This piece closes the back of a servo motor, carries the rear bearing and supports the encoder and its cover. Datum: the joint face with the housing, and the shaft axis.
- Housing: bore 120, M5 threads at (58.5, 35.5) and each quarter turn; outline 130 across, four lobes 84 wide.
- Bearing 47 x 14, from 8 mm inside the motor to 6 mm behind the joint. It must slide endwise; a wave washer behind it needs 3 mm.
- Shaft neck of 16 mm passes through.
- Phase leads circle the bearing about 5 mm inside the joint.
- Encoder cover: seats 14 behind, bore 70.1, M4 screws at (37, 21.5) and each quarter turn.
- Encoder mount: two M3 screws at 26.5 either side of the axis, seating 19 behind.
- 290 N radial; IP65; 10,000 per year.

Both faces carry accurate diameters, and the bearing load is only 290 N. A ribbed gravity die casting in A356, turned from both sides, is stiff enough and gives sound metal under the O-ring grooves.

The inside is hollowed to a web of 4.5 mm, thicker under the cover's seat, which leaves the phase leads their path round the bearing boss. The seat is 47.02 mm, so the outer ring can slide, and its floor lies 3 mm behind the bearing for the wave washer. The boss reaches 10 mm into the motor and covers the bearing's full width. A 19 mm hole clears the shaft neck by 1.5 mm.

A spigot at each side, 119.96 and 69.96 mm, centres housing and cover and holds an O-ring of 1.5 mm cord. All threads for the cover and encoder are blind, so no screw opens a path for water. Two posts bring the encoder mount out to its 19 mm.

CAD program (CadQuery, mm):

```python
"""Rear shield."""

from math import asin, cos, degrees, hypot, radians, sin, sqrt, tan, atan2
import cadquery as cq

STOCK = 1
DRAFT = 1
CORE_DRAFT = 2
CAST_R, ROOT_R = 1.2, 2  # blends of the castings
LEAD_IN = 0.5
NOSE_R = 0.4  # root of turned shoulders
SPIGOT_PLAY = 0.04
TAP_DRILL = {3: 2.5, 4: 3.3, 5: 4.2, 6: 5.0}
PITCH = {3: 0.5, 4: 0.7, 5: 0.8, 6: 1.0, 8: 1.25}
CLEARANCE = {3: 3.4, 4: 4.5, 5: 5.5}
DRILL_POINT = 140
GLAND_W = 2
GLAND_DEPTH = 1.15
GLAND_AT = 1.6
FLANGE = 130
FLANGE_T = 14
WEB_T, RIB_W = 4.5, 3.6
SPIGOT_L, SPIGOT_WALL = 6.5, 4
BOSS_WALL = 4.2
TIE_AT = (58.5, 35.5)
TIE_BORE = 10
TIE_SINK = 5.2
HOUSING_L, TUBE_R, BLOCK_W = 164, 64, 84
REAR_REGISTER = 120
HOUSING_END_Z = -FLANGE_T - HOUSING_L
REAR_T, PAD_T = 12, 2
REAR_BEARING, REAR_BEARING_Z = (20, 28.6, 47, 14), -170  # 6204
REAR_PLAY, REAR_BOSS_H, WAVE_ROOM, REAR_HOLE_D = 0.02, 10, 3, 19
COVER_SPIGOT_D, COVER_SPIGOT_L = 70, 5
ENCODER_POST_AT, POST_D = 26.5, 10
COVER_AF = 84
COVER_LOBE_W = 54
COVER_CORNER_R = 44
COVER_SCREW_AT = (37, 21.5)
REAR_BEARING_END_Z = REAR_BEARING_Z - REAR_BEARING[3]


def turned(point, angle):
    """The point turned about the origin."""
    c, s = cos(radians(angle)), sin(radians(angle))
    return point[0] * c - point[1] * s, point[0] * s + point[1] * c


def quarters(point):
    return [turned(point, 90 * k) for k in range(4)]


def lean(length, angle):
    return length * tan(radians(angle))


def revolved(points):
    """A solid of revolution through points (radius, z); a third number rounds that corner."""
    section = cq.Sketch().polygon([p[:2] for p in (*points, points[0])])
    for x, z, radius in (p for p in points if len(p) == 3):
        section = section.vertices(cq.selectors.NearestToPointSelector((x, z, 0))).fillet(radius).reset()
    return cq.Workplane("XZ").placeSketch(section).revolve(360, (0, 0, 0), (0, 1, 0))


def cross_outline(across, arm, radius, z, inset=0):
    """Four square lobes on a round core, with rounded corners, drawn in by the inset."""
    h, a, r = across / 2, arm / 2, CAST_R
    outer, inner = r - inset, r + inset  # radii of the lobes' corners and of their roots
    root_x, root_y = sqrt((radius + r) ** 2 - (a + r) ** 2), a + r
    half = radians(225) + atan2(root_y, root_x) / 2
    scale = (radius - inset) / (radius + r)

    corner_mid = (h - r + outer * cos(radians(45)), a - r + outer * sin(radians(45)))
    root_mid = (root_x + inner * cos(half), root_y + inner * sin(half))
    root_end = (root_x * scale, root_y * scale)
    core_mid = turned((radius - inset, 0), 45)

    wire = cq.Workplane("XY", origin=(0, 0, z)).moveTo(h - inset, r - a)
    for angle in (0, 90, 180, 270):
        wire = (
            wire.lineTo(*turned((h - inset, a - r), angle))
            .threePointArc(turned(corner_mid, angle), turned((h - r, a - inset), angle))
            .lineTo(*turned((root_x, a - inset), angle))
            .threePointArc(turned(root_mid, angle), turned(root_end, angle))
            .threePointArc(turned(core_mid, angle), turned(root_end[::-1], angle))
            .threePointArc(turned(root_mid[::-1], angle), turned((a - inset, root_x), angle))
            .lineTo(*turned((a - inset, h - r), angle))
            .threePointArc(turned(corner_mid[::-1], angle), turned((a - r, h - inset), angle))
        )
    return wire.close().val()


def drafted(across, arm, radius, start, end, angle):
    """A cross from z = start to z = end, which narrows by the draft angle on its way."""
    wires = [
        cross_outline(across, arm, radius, start),
        cross_outline(across, arm, radius, end, lean(abs(end - start), angle)),
    ]
    return cq.Workplane(obj=cq.Solid.makeLoft(wires, True))


def drill_depth(size, thread):
    return thread + 3 * PITCH[size]


def tapped_hole(size, thread):
    """A blind tapped hole from z = 0 up, with the drill's point."""
    core, depth = TAP_DRILL[size] / 2, drill_depth(size, thread)
    return revolved([(0, 0), (size / 2, 0), (size / 2, thread), (core, thread), (core, depth),
                     (0, depth + lean(core, 90 - DRILL_POINT / 2))])


def spigot(register, shoulder, length, way):
    """Radius and z along a spigot with its O-ring groove, from the shoulder to the tip."""
    r, root = (register - SPIGOT_PLAY) / 2, register / 2 - GLAND_DEPTH
    steps = [(r, GLAND_AT), (root, GLAND_AT), (root, GLAND_AT + GLAND_W), (r, GLAND_AT + GLAND_W), (r, length - LEAD_IN), (r - LEAD_IN, length)]
    return [(r, shoulder, NOSE_R), *((radius, shoulder + way * z) for radius, z in steps)]


TIE_POINTS = quarters(TIE_AT)
COVER_SCREW_POINTS = quarters(COVER_SCREW_AT)
POST_POINTS = [(ENCODER_POST_AT, 0), (-ENCODER_POST_AT, 0)]
REAR_SEAT_R = (REAR_BEARING[2] + REAR_PLAY) / 2
REAR_FLOOR = REAR_BEARING_END_Z - WAVE_ROOM - HOUSING_END_Z
PAD_FACE = -REAR_T - PAD_T
POST_FACE = PAD_FACE - COVER_SPIGOT_L
COVER_THREAD, POST_THREAD = 8.5, 6.5


def rear_casting():
    web, rim, inside = WEB_T - REAR_T, REAR_REGISTER / 2 + STOCK + 0.2, REAR_REGISTER / 2 - SPIGOT_WALL
    boss, boss_l, band = REAR_SEAT_R + BOSS_WALL, REAR_BOSS_H - web, COVER_SPIGOT_D / 2 + STOCK + 0.2
    shield = drafted(FLANGE, BLOCK_W, TUBE_R, STOCK, -REAR_T, DRAFT).faces("<Z").edges().fillet(0.8)
    shield = shield.union(drafted(COVER_AF + 0.2, COVER_LOBE_W + 0.2, COVER_CORNER_R + 0.1, -REAR_T, PAD_FACE - STOCK, CORE_DRAFT))
    shield = shield.union(revolved([(rim, STOCK), (rim - 0.2, SPIGOT_L), (inside, SPIGOT_L, LEAD_IN), (inside - 1, STOCK)]))
    shield = shield.union(revolved([(band, PAD_FACE - STOCK), (band - 0.2, POST_FACE), (band - 6, POST_FACE), (band - 6.3, PAD_FACE - STOCK)]))
    for x, y in POST_POINTS:
        post = cq.Solid.makeCone(POST_D / 2, POST_D / 2 + 0.25, COVER_SPIGOT_L - STOCK, cq.Vector(x, y, POST_FACE))
        shield = shield.union(cq.Workplane(obj=post))
    # the hollow behind the coils, the bearing boss and its ribs
    shield = shield.cut(revolved([(0, SPIGOT_L), (inside, SPIGOT_L), (inside - lean(SPIGOT_L - web, CORE_DRAFT), web, ROOT_R), (0, web)]))
    shield = shield.union(revolved([(0, web - 1), (boss + 3, web - 1), (boss + 3, web), (boss + lean(boss_l, CORE_DRAFT), web, ROOT_R),
                                    (boss, REAR_BOSS_H, LEAD_IN), (0, REAR_BOSS_H)]))
    ribs = (
        cq.Workplane("XY", origin=(0, 0, web))
        .polarArray((boss + inside) / 2, degrees(asin(COVER_SCREW_AT[1] / hypot(*COVER_SCREW_AT))), 360, 8)
        .rect(inside - boss + 3, RIB_W)
        .extrude(-web - 2, taper=CORE_DRAFT)
    )
    shield = shield.union(ribs)
    for x, y in COVER_SCREW_POINTS:
        shield = shield.union(cq.Workplane(obj=cq.Solid.makeCone(4.5, 4.1, -web, cq.Vector(x, y, web))))
    return shield.cut(revolved([(0, REAR_BOSS_H), (REAR_SEAT_R - STOCK, REAR_BOSS_H),
                                (REAR_SEAT_R - STOCK - lean(boss_l, CORE_DRAFT), REAR_FLOOR + STOCK, ROOT_R),
                                (0, REAR_FLOOR + STOCK)]))


REAR_BORE = [(REAR_SEAT_R + LEAD_IN, REAR_BOSS_H), (REAR_SEAT_R, REAR_BOSS_H - LEAD_IN), (REAR_SEAT_R, REAR_FLOOR, NOSE_R), (REAR_HOLE_D / 2, REAR_FLOOR)]

casting, cover_thread, post_thread = rear_casting(), tapped_hole(4, COVER_THREAD), tapped_hole(3, POST_THREAD)
shield = (
    casting
    .cut(revolved([(FLANGE, 0), *spigot(REAR_REGISTER, 0, SPIGOT_L, 1), (FLANGE, SPIGOT_L)]))
    .cut(revolved([(FLANGE, PAD_FACE), *spigot(COVER_SPIGOT_D, PAD_FACE, COVER_SPIGOT_L, -1), (FLANGE, POST_FACE)]))
    .cut(revolved([(0, REAR_BOSS_H), *REAR_BORE, (REAR_HOLE_D / 2, POST_FACE), (0, POST_FACE)]))
)
tie_plane = cq.Workplane("XY", origin=(0, 0, -REAR_T)).pushPoints(TIE_POINTS)
shield = shield.cut(tie_plane.circle(CLEARANCE[5] / 2).extrude(REAR_T))
tie_plane = cq.Workplane("XY", origin=(0, 0, -REAR_T)).pushPoints(TIE_POINTS)
shield = shield.cut(tie_plane.circle(TIE_BORE / 2).extrude(TIE_SINK))
for x, y in COVER_SCREW_POINTS:
    shield = shield.cut(cover_thread.translate((x, y, PAD_FACE)))
for x, y in POST_POINTS:
    shield = shield.cut(post_thread.translate((x, y, POST_FACE)))

result = shield
```
